- The last link of a robot arm before the tool flange: swings about the bend axis and carries the tool's reducer.
- Datum: the bend axis where the tool axis crosses it. The wrist drum is 90 mm in diameter and reaches from −45 to +36 mm.
- The swing is driven at the + side, by a cap with a 92 mm spigot that bolts on at +56 mm. The 90 mm bend reducer goes in from there, and needs a seal of 100 mm outside diameter, 6 wide.
- Tool reducer: 90 mm flange, 70 mm pilot, eight M4 on 80 mm, seated 94 mm ahead. A seal of 90 mm outside diameter, 10 wide, follows it into the same bore.
- On the − side, two bearing cartridges of 30 mm, 67 mm apart, carry pulleys of 30 and 24 teeth between −60 and −78 mm, with a 15 mm belt and a 24 mm tensioning roller. A flat cover closes them in. The cartridge on the bend axis reaches into a bearing in the drum, and so carries the link on this side.
- Peak torque 96 N m.
- 300 a year, as light as possible.

The link needs a round housing for the tool reducer and a cheek on each side of the drum. I cast all three as one piece in A356, with a core in the barrel. Bolted cheeks would add joints just where the two axes must stay square.

The barrel is 112 mm across, an 11 mm wall round the reducer's flange. The driven cheek is 18 mm thick. It takes all 96 N m alone, as the other cheek only turns on a bearing, and where it narrows to 44 mm it sees under 17 MPa. Its 92 mm bore lets the bend reducer in after the fork is over the drum.

The other cheek is 31.5 mm thick because the belt runs inside it. A pocket 24 mm deep leaves a 7.5 mm floor for the cartridges, and the pulleys end 1 mm below the cover. A pocket that only followed the two pulleys and the roller would leave walls up to 21 mm thick. I widen it until the walls between its bosses are 6 mm at most, which saves about 175 g. The bosses are 8 mm wide, stand round the cover's six screws and the pin hole, and are joined to the wall; corners of 4 mm suit an 8 mm cutter. A 40 mm core would leave the barrel 36 mm thick behind the reducer's seat. The core is 60 mm there, from 57 to 86 mm ahead, which saves about 120 g of metal, though the barrel then holds up to 40 g more grease. The barrel is still 26 mm thick there: a round core can't go much wider, as the seal ring of the front cartridge starts 35 mm from the tool axis. Nose and both cheeks are milled. Two M6 plugs let grease in and out of the barrel.

The part in CadQuery (millimetres):

```python
"""Fork."""

import cadquery as cq
from math import acos, atan2, cos, degrees, hypot, radians, sin, tan


def polar(radius, angle):
    return radius * cos(radians(angle)), radius * sin(radians(angle))


def circle_of(diameter, count, start=0.0):
    return [polar(diameter / 2, start + 360 * k / count) for k in range(count)]


PITCH = {3: 0.5, 4: 0.7, 5: 0.8, 6: 1.0, 8: 1.25, 10: 1.5, 12: 1.75, 16: 2.0}
TAP_DRILL = {3: 2.5, 4: 3.3, 5: 4.2, 6: 5.0, 8: 6.8, 10: 8.5, 12: 10.2, 16: 14.0}
lead_in = 0.5
draft = 1.2
slope = tan(radians(draft))
stock = 3
notch_width = 4  # the zero notches and pin hole
wave_flange = 90
wave_pilot = 70
wave_case_points = circle_of(80, 8, 22.5)
bend_pin = [(0, -36)]  # with the bend joint at zero and the cover off, a pin passes through the cheek into the drum
barrel_radius, barrel_back, barrel_from, barrel_to, nose_radius, nose_end = 56, 48.5, 66, 114, 50, 120
twist_seat, cross_offset, barrel_seam, seam_deep = 94, 67, 91, 1.2
cheek_inner, cheek_face, cheek_radius, cheek_knee, cheek_end, cheek_end_half = -47.5, -79, 42, 52, 88, 29
far_cheek_inner, far_cheek_face, far_cheek_radius = 38, 56, 56
belt_floor = -55
belt_room = 24
belt_end_room = 17.5
cover_points = [(x, s * y) for x, y in ((-34, 15), (25, 30), (75, 24)) for s in (1, -1)]
cartridge_d = 30
cartridge_points = [(19.5, 6.5), (19.5, -6.5)]
idler_screw_place = (35, 14.7)
idler_throw = 1.5
roller_d = 24
BEND_SEAL = (wave_flange, 100, 6)  # in the far cheek, on the reducer's flange
cap_points = circle_of(102, 12, 15)


def outline(points):
    """A polygon; a third number rounds that corner."""
    corners = [p[:2] for p in points]
    sketch = cq.Sketch().polygon(corners + corners[:1])
    for x, y, *radius in points:
        if radius:
            sketch = sketch.reset().vertices(cq.selectors.NearestToPointSelector((x, y, 0))).fillet(radius[0])
    return sketch.reset()


def turn(profile):
    """Revolves (x, radius) points about the x axis."""
    return cq.Workplane("XY").placeSketch(outline(profile)).revolve(360, (0, 0, 0), (1, 0, 0))


def prism(points, start, end):
    return cq.Workplane("XY", origin=(0, 0, start)).placeSketch(outline(points)).extrude(end - start)


def rods(points, d, start, end, plane="XY"):
    return cq.Workplane(plane).workplane(offset=start).pushPoints(points).circle(d / 2).extrude(end - start)


def tapped(points, d, mouth, end, plane="XY"):
    """Blind threads, with the tap drill running on past them."""
    way = 1 if end > mouth else -1
    pilot = rods(points, TAP_DRILL[d], mouth, end + way * 3 * PITCH[d], plane)
    return rods(points, d, mouth, end, plane).union(pilot)


def mirrored(half):
    """A closed outline from its half at +y."""
    return half + [(p[0], -p[1], *p[2:]) for p in reversed(half) if p[1]]


def bore(d, mouth, floor, x=0):
    """A seat parallel to the z axis, with a lead-in."""
    way = 1 if floor > mouth else -1
    profile = [(0, mouth - way), (d / 2 + lead_in + 1, mouth - way), (d / 2, mouth + way * lead_in), (d / 2, floor), (0, floor)]
    return cq.Workplane("XZ").polyline(profile).close().revolve(360, (0, 0, 0), (0, 1, 0)).translate((x, 0, 0))


def tangent_point(point, radius, side):
    """Where a line from the point touches a circle about the origin."""
    return polar(radius, degrees(atan2(point[1], point[0]) + side * acos(radius / hypot(*point))))


def fork_slab(inner, outer, reach=60):
    """A cheek whose faces slope away from the fork's parting, drawn as (y, z) points."""
    fall = reach * slope * (1 if outer > inner else -1)
    points = [(0, inner), (reach, inner + fall), (reach, outer - fall), (0, outer), (-reach, outer - fall), (-reach, inner + fall)]
    return cq.Workplane("YZ", origin=(-60, 0, 0)).polyline(points).close().extrude(180)


# Near cheek: its sides bend inward from the knee, tangent to the straight part
knee_x, end_x = cheek_knee - 18, cheek_end - 0.6
run, drop = end_x - knee_x, cheek_radius - cheek_end_half
knee_radius = (run**2 + drop**2) / (2 * drop)
half_turn = atan2(drop, run)
mid_x, mid_y = knee_x + knee_radius * sin(half_turn), cheek_radius - knee_radius * (1 - cos(half_turn))
near = (
    cq.Workplane("XY", origin=(0, 0, -90))
    .moveTo(0, cheek_radius)
    .threePointArc((-cheek_radius, 0), (0, -cheek_radius))
    .lineTo(knee_x, -cheek_radius)
    .threePointArc((mid_x, -mid_y), (end_x, -cheek_end_half))
    .lineTo(cheek_end, 0)
    .lineTo(end_x, cheek_end_half)
    .threePointArc((mid_x, mid_y), (knee_x, cheek_radius))
    .close()
    .extrude(50)
    .intersect(fork_slab(cheek_inner, cheek_face - stock))
)

# Far cheek
toe = (barrel_from + 8, 22)
far = (
    cq.Workplane("XY", origin=(0, 0, 30))
    .circle(far_cheek_radius)
    .extrude(40)
    .union(prism(mirrored([tangent_point(toe, far_cheek_radius - 0.1, 1), toe, (toe[0] + 1, 0)]), 30, 70))
    .intersect(fork_slab(far_cheek_inner, far_cheek_face + stock))
)

# Barrel and nose, joined to the cheeks
barrel = turn([
    (barrel_back - 0.5, 0), (barrel_back + 2, 30, 6), (barrel_from, barrel_radius, 4),
    (barrel_seam - seam_deep, barrel_radius), (barrel_seam, barrel_radius - seam_deep), (barrel_seam + seam_deep, barrel_radius),
    (barrel_to, barrel_radius), (barrel_to, nose_radius), (nose_end, nose_radius), (nose_end, 0),
])
part = (
    barrel.union(near)
    .union(far)
    .union(prism(mirrored([(barrel_back + 1, 0), (barrel_back + 2, cheek_end_half + 3), (cheek_end - 4, cheek_end_half - 2), (cheek_end - 3, 0)]), cheek_inner - 3, -15))
    .union(prism(mirrored([(barrel_back + 3, 0), (barrel_back + 4, 22), (barrel_from + 6, 20), (barrel_from + 7, 0)]), 15, far_cheek_inner + 3))
)

# Wide behind the reducer's seat, but short of the ring that seals the front cartridge
core = turn([
    (barrel_back + 5, 0), (barrel_back + 6, 19), (barrel_back + 8.5, 30, 3), (twist_seat - 8, 30),
    (twist_seat - 2, wave_pilot / 2 - stock), (twist_seat + stock, wave_pilot / 2 - stock),
    (twist_seat + stock, wave_flange / 2 - stock), (nose_end + 9, wave_flange / 2 - stock), (nose_end + 9, 0),
])
part = part.cut(core)

# The outer faces of the cheeks
part = part.cut(cq.Workplane("XY", origin=(20, 0, cheek_face - 9)).box(160, 120, 9, centered=(True, True, False)))
part = part.cut(cq.Workplane("XY", origin=(20, 0, far_cheek_face)).box(160, 120, 9, centered=(True, True, False)))

belt_pocket = [(cross_offset - 24, belt_room), (cross_offset, belt_end_room)]  # slots from the bend axis: length, radius
idler_room = roller_d + 2 * idler_throw + 2
# The rest of the cheek is hollowed to walls of 6 mm at most, with bosses left for the cover's screws and the pin
cheek_hollow = mirrored([(-36, 11, 4), (-30, 11), (-30, 22, 4), (-13, 36, 10), (21, 36, 4), (21, 26), (29, 26), (29, 36, 4), (49, 36, 20), (71, 30, 4), (71, 20), (82, 20, 4)])
cheek_hollow[-4:-4] = [(4, -36, 4), (4, -31.5), (-4, -31.5), (-4, -36, 4)]  # the pin's boss, on one side only

pocket = rods([idler_screw_place], idler_room, cheek_face, belt_floor)
for length, radius in belt_pocket:
    pocket = pocket.union(
        cq.Workplane("XY", origin=(length / 2, 0, cheek_face))
        .slot2D(length + 2 * radius, 2 * radius)
        .extrude(belt_floor - cheek_face)
    )
part = part.cut(pocket).cut(prism(cheek_hollow, cheek_face, belt_floor))

# Seats
twist_bore = turn([
    (nose_end + 1, 0), (nose_end + 1, wave_flange / 2 + lead_in + 1), (nose_end - lead_in, wave_flange / 2),
    (twist_seat, wave_flange / 2), (twist_seat, wave_pilot / 2 + lead_in), (twist_seat - lead_in, wave_pilot / 2),
    (twist_seat - 5, wave_pilot / 2), (twist_seat - 5, 0),
])
part = (
    part.cut(twist_bore)
    .cut(bore(wave_flange + 2, far_cheek_face, far_cheek_inner - 1))
    .cut(bore(cartridge_d, belt_floor, cheek_inner + 1))
    .cut(bore(cartridge_d, belt_floor, -8, cross_offset))
    .cut(rods([(0, 0)], BEND_SEAL[1], far_cheek_inner - 1, far_cheek_inner + BEND_SEAL[2]))
)

# Threads and the pin hole
cartridge_threads = cartridge_points + [(cross_offset - x, -y) for x, y in cartridge_points]
part = (
    part.cut(tapped(wave_case_points, 4, twist_seat, twist_seat - 9.5, "YZ"))
    .cut(tapped(cover_points, 3, cheek_face, cheek_face + 7))
    .cut(tapped(cap_points, 4, far_cheek_face, far_cheek_face - 8.5))
    .cut(rods([idler_screw_place], 4, belt_floor, cheek_inner + 1))
    .cut(rods(bend_pin, notch_width, cheek_face, cheek_inner + 1))
    .cut(rods(cartridge_threads, 3, belt_floor, cheek_inner + 1))
)

# grease in and out
for side in (1, -1):
    plug = cq.Plane(origin=(80, 0, 0), xDir=(1, 0, 0), normal=(0, side, 1))
    part = part.cut(rods([(0, 0)], 6, barrel_radius + 1, barrel_radius - 8, plug))
    part = part.cut(rods([(0, 0)], TAP_DRILL[6], barrel_radius + 1, 18, plug))

# Half of a zero mark: with the joint at zero, a gauge blade drops into the notches of both links
notch_inner, notch_outer = nose_radius - 0.5, nose_radius + 5
part = part.cut(
    cq.Workplane("YZ", origin=(nose_end - 4, 0, (notch_inner + notch_outer) / 2))
    .slot2D(notch_outer - notch_inner + notch_width, notch_width, 90)
    .extrude(5)
)

result = part
```
